A satellite receiver has to stand clear above a quadcopter's battery. Design its support. Datum: the deck's top, where the support stands; x left, y aft, in mm.
- Receiver: 25 square, 15 g, glued down by a metal can 18 square and 4 high. Its socket, 8 wide, faces down, 10.75 aft of the middle.
- Carry it at least 80 above the deck.
- Its cable, 2.4 across, comes up through a slot in the deck, 13 × 9, centred at y 7. The slot's edge mustn't cut it.
- The deck is 2 thick, with 3.2 holes at (±9.6, 0), reached from below.
- The battery, 49 high, may come as near as y 16.
- Ahead, a camera bracket ends at y −5.8, but for two ribs, from x ±14.1 outward, which run on to y 1. The camera's three-wire lead rises in front of the support, on the centreline. Tilted fully down, the camera itself reaches back to y −5.5, 10 above the deck; tilted fully up, to y −4.7, 19 above it.
- Outdoors; expect knocks in handling; 5,000 a year.

In flight the receiver pulls with less than 1 N, so the mast needs stiffness and toughness at low weight. I mould it in PA6-GF30 as a ribbed channel, 12 × 8 mm with 2 mm walls, open aft. The bays keep the thickness even and come out of the mould in one direction.

The platform is 33 mm square and 95 mm up the bar. The bar leans 6° aft, so the receiver is level when the aircraft flies 6° nose-down. At battery height the bar and its cable are still clear of y 16.

The cable runs up the open back, and a notch 10 mm wide in the platform lets its plug reach the socket. A lip under the foot lines the deck's slot.

The foot is 27 mm wide and holds two M3 brass inserts, 6 mm long, since screws in bare plastic would wear if refitted. A groove 8 mm wide in its front makes way for the camera's lead.

The model, in CadQuery:

```python
"""Mast."""

import math
import cadquery as cq

M3_CLEAR = 3.2
INSERT_D = 4
INSERT_L = 6
PLAY, DRAFT = 0.15, 0.6  # on each side of what a moulding slides over; degrees on every face that slides on its mould
LINER_T, LINER_H = 1, 2.5  # moulded lips that keep cables off the deck's edges
MAST_LEAN = 6
MAST_W = 12
MAST_D = 8
MAST_H = 95
MAST_FOOT, MAST_SCREW, PLATFORM, PLATFORM_T = (27, 9.5, 8.5), 9.6, 33, 3
MAST_WALL, MAST_RIB, MAST_BAYS = 2, 1.3, 6  # a ribbed channel, open aft
GNSS_WAY, GNSS_WAY_Y, GNSS_NOTCH = (13, 9, 2.5), 7, 10  # the deck's slot, the y of its middle, and the width of the platform's notch
FOOT_GROOVE = (8, 3)  # in the foot's front, down to the bar's face: the day camera's lead lies in it, clear of the camera's heel
PATCH = 25
SHIELD = 18


def tan(degrees):
    return math.tan(math.radians(degrees))


def pair(x, y):
    return [(x, y), (-x, y)]


def both_sides(half):
    """An outline from its one half."""
    return half + [(-x, y) for x, y in reversed(half)]


def leaning_plane(y, z, normal_y, normal_z):
    return cq.Plane(origin=(0, y, z), xDir=(1, 0, 0), normal=(0, normal_y, normal_z))


def liner(way):
    """The outside and the inside of a lip that lines that cable way."""
    return [
        cq.Sketch().rect(way[0] - 2 * inset, way[1] - 2 * inset).vertices().fillet(way[2] - inset)
        for inset in (PLAY, PLAY + LINER_T)
    ]


GNSS_SOCKET_Y = (SHIELD + PATCH) / 4
LEAN_SIN, LEAN_COS = math.sin(math.radians(MAST_LEAN)), math.cos(math.radians(MAST_LEAN))
# the bar's open back: sketches on it are (x, height along the bar), and extrude forward
MAST_BACK = leaning_plane(MAST_D / 2 * LEAN_COS, -MAST_D / 2 * LEAN_SIN, -LEAN_COS, LEAN_SIN)
LINER_TOP = leaning_plane(MAST_D / 2, 1.6, math.sin(math.radians(1)), math.cos(math.radians(1)))


def mast_bays():
    """The hollows between the channel's ribs, which lie level"""
    low, high, depth = MAST_WALL + 1, MAST_H - PLATFORM_T - 0.5, MAST_D - MAST_WALL
    pitch = (high - low + MAST_RIB) / MAST_BAYS
    bays = cq.Workplane()
    for k in range(MAST_BAYS):
        sections = [
            cq.Sketch()
            .rect(MAST_W - 2 * MAST_WALL - 2 * deep * tan(1), pitch - MAST_RIB - 2 * deep * tan(1))
            .vertices()
            .fillet(1)
            .moved(cq.Location((0, low + (k + 0.5) * pitch - MAST_RIB / 2 - deep * tan(MAST_LEAN), deep)))
            for deep in (0, depth)
        ]
        bays = bays.union(cq.Workplane(MAST_BACK).placeSketch(*sections).loft())
    return bays


half, back, under, edge, (foot_w, foot_d, foot_h) = MAST_W / 2, MAST_D / 2, MAST_H - PLATFORM_T, PLATFORM / 2, MAST_FOOT
outside, inside = liner(GNSS_WAY)
notch_y = GNSS_SOCKET_Y - 1.8
notch = [(GNSS_NOTCH / 2 + 0.3, edge), (GNSS_NOTCH / 2, notch_y)]  # the plug passes here

# The bar and the platform are drawn upright, then leaned
bar = (
    cq.Workplane("XY", origin=(0, 0, 2))
    .polyline(both_sides([(half - MAST_D * tan(DRAFT), -back), (half, back)]))
    .close()
    .extrude(MAST_H - 3)
    .edges("|Z and <Y")
    .fillet(2)
)
flare = (  # the bar flares into the platform
    cq.Workplane("XZ", origin=(0, back, 0))
    .polyline(both_sides([(half - 1, under - 4), (half + 1.2, under + 1)]))
    .close()
    .extrude(MAST_D - 2, taper=DRAFT)
)
platform_side = (  # it thins toward both edges, for draft
    cq.Workplane("YZ")
    .polyline([
        (back - PLATFORM, under + PLATFORM * tan(3)),
        (back, under),
        (back + PLATFORM, under + PLATFORM * tan(MAST_LEAN + DRAFT)),
        (back, MAST_H + PLATFORM),
    ])
    .close()
    .extrude(PLATFORM, both=True)
)
platform = (
    cq.Workplane("XY", origin=(0, 0, under))
    .polyline(both_sides([(edge - 0.25, -edge), (edge, back), (edge - 0.15, edge), *notch]))
    .close()
    .extrude(PLATFORM_T)
    .edges("|Z")
    .filter(lambda e: abs(e.Center().x) > edge - 1 and abs(e.Center().y) > edge - 1)
    .fillet(2.5)
    .edges("|Z")
    .filter(lambda e: abs(e.Center().y - notch_y) < 0.1)
    .fillet(1)
    .intersect(platform_side)
)
mast = bar.union(flare).union(platform).rotate((0, 0, 0), (1, 0, 0), -MAST_LEAN)

foot = (
    cq.Workplane("XY")
    .polyline(both_sides([(foot_w / 2 - 0.15, back - foot_d), (foot_w / 2, back + 2)]))
    .close()
    .extrude(foot_h + 1)
    .edges("|Z and <Y")
    .fillet(2)
    .intersect(
        cq.Workplane("XZ", origin=(0, back + 2, 0))
        .rect(2 * foot_w, 2 * foot_h)
        .extrude(2 * foot_d, taper=DRAFT)
    )
    .cut(cq.Workplane(MAST_BACK).rect(3 * foot_w, 6 * foot_h).extrude(-foot_d))
)
groove = (
    cq.Workplane(MAST_BACK)
    .workplane(offset=MAST_D + FOOT_GROOVE[1])
    .rect(FOOT_GROOVE[0], 3 * foot_h)
    .extrude(-FOOT_GROOVE[1], taper=5)
)
mast = mast.union(foot).cut(mast_bays()).cut(groove)

lip = (
    cq.Workplane("XY", origin=(0, GNSS_WAY_Y, 2))
    .placeSketch(outside)
    .extrude(-2 - LINER_H, taper=DRAFT)
    .cut(
        cq.Workplane("XY", origin=(0, GNSS_WAY_Y, -LINER_H))
        .placeSketch(inside)
        .extrude(3 + LINER_H, taper=DRAFT)
    )
    .cut(cq.Workplane(LINER_TOP).rect(40, 40).extrude(5))
)
mast = mast.union(lip)

# heat-set inserts
screws = pair(MAST_SCREW, 0)
mast = mast.cut(
    cq.Workplane("XY").pushPoints(screws).circle(INSERT_D / 2 + 0.02).extrude(INSERT_L, taper=DRAFT)
).cut(
    cq.Workplane("XY", origin=(0, 0, INSERT_L)).pushPoints(screws).circle(M3_CLEAR / 2).extrude(1, taper=DRAFT)
)

result = mast
```
